This tube joins a vacuum feedthrough's body to a pump line. It carries the CF16 knife edge; a separate bolt ring carries the threads. 120 are needed a year. Distances run from the CF16 face.
- Knife edge: 18.3 mm across, 0.65 mm below the face.
- Bolt ring: 7.5 mm thick, with a 21.4 mm bore for the first 5.5 mm and 19.4 mm behind. It must stay put, and pass the bolts' pull to the knife edge.
- Body neck: 15 mm outside, 12 mm bore, its end at 33 mm. The weld must be vacuum-tight and made from outside only.
- Clean for high vacuum, baked at 150 °C.
- The lathe has no tool that undercuts a face inside a wall.

Because the bolt ring forms the wall of the CF16 recess, the knife edge can be turned before that wall exists. Its outer flank runs straight out to the rim, where an ordinary tool reaches it.

The rim is 21.44 mm across, a press fit of 0.04 mm in the ring. At 5.5 mm it steps down to 19 mm, and this shoulder, 0.8 mm wide where the ring bears, takes the bolts' pull from the ring.

Behind the ring the tube is 15 mm outside and 12 mm inside, the same section as the body's neck. Both edges of the butt joint then heat alike, and a full-penetration TIG weld from outside leaves no trapped gap towards the vacuum. The material is 304L, to match the neck and keep the weld sound. The whole piece is turned from bar, with no joint between knife edge and tube.

CAD program (CadQuery, mm):

```python
"""Pump port. Tube and knife edge; the flank runs out to the rim, as on a rotatable flange."""

from math import radians, tan
import cadquery as cq

EDGE = 0.5
CF16_WALL = 21.4
CF16_KNIFE = 18.3
CF16_T = 7.5
KNIFE_TIP, KNIFE_FLOOR, KNIFE_BACK, KNIFE_ANGLE = 0.65, 1.2, 0.2, 20
PORT_REACH, TUBE_D, TUBE_BORE, THROAT_D, THROAT_H = 127, 15, 12, 15, 4.5
INSERT_H, INSERT_BACK, INSERT_TIGHT = 5.5, 19, 0.04  # a port's knife edge is an insert in its bolt ring
WELD_R = 94


def knife_edge(bore, wall, knife):
    """Radius and depth of a CF recess, from the bore to the front face."""
    slope = tan(radians(KNIFE_ANGLE))
    foot = KNIFE_TIP + (wall - knife) / 2 * slope
    return [(bore / 2, KNIFE_FLOOR), (knife / 2 - KNIFE_BACK, KNIFE_FLOOR), (knife / 2, KNIFE_TIP), (wall / 2, foot), (wall / 2, 0)]


rim, tube, length = CF16_WALL + INSERT_TIGHT, TUBE_D / 2, PORT_REACH - WELD_R

result = (
    cq.Workplane("XZ")
    .polyline([
        *knife_edge(THROAT_D, rim, CF16_KNIFE)[:-1],
        (rim / 2, INSERT_H - EDGE),
        (rim / 2 - 0.2, INSERT_H),
        (INSERT_BACK / 2, INSERT_H),
        (INSERT_BACK / 2, CF16_T),
        (tube, CF16_T),
        (tube, length),
        (TUBE_BORE / 2, length),
        (TUBE_BORE / 2, THROAT_H),
        (THROAT_D / 2, THROAT_H),
    ])
    .close()
    .revolve(360, (0, 0, 0), (0, 1, 0))
)
```
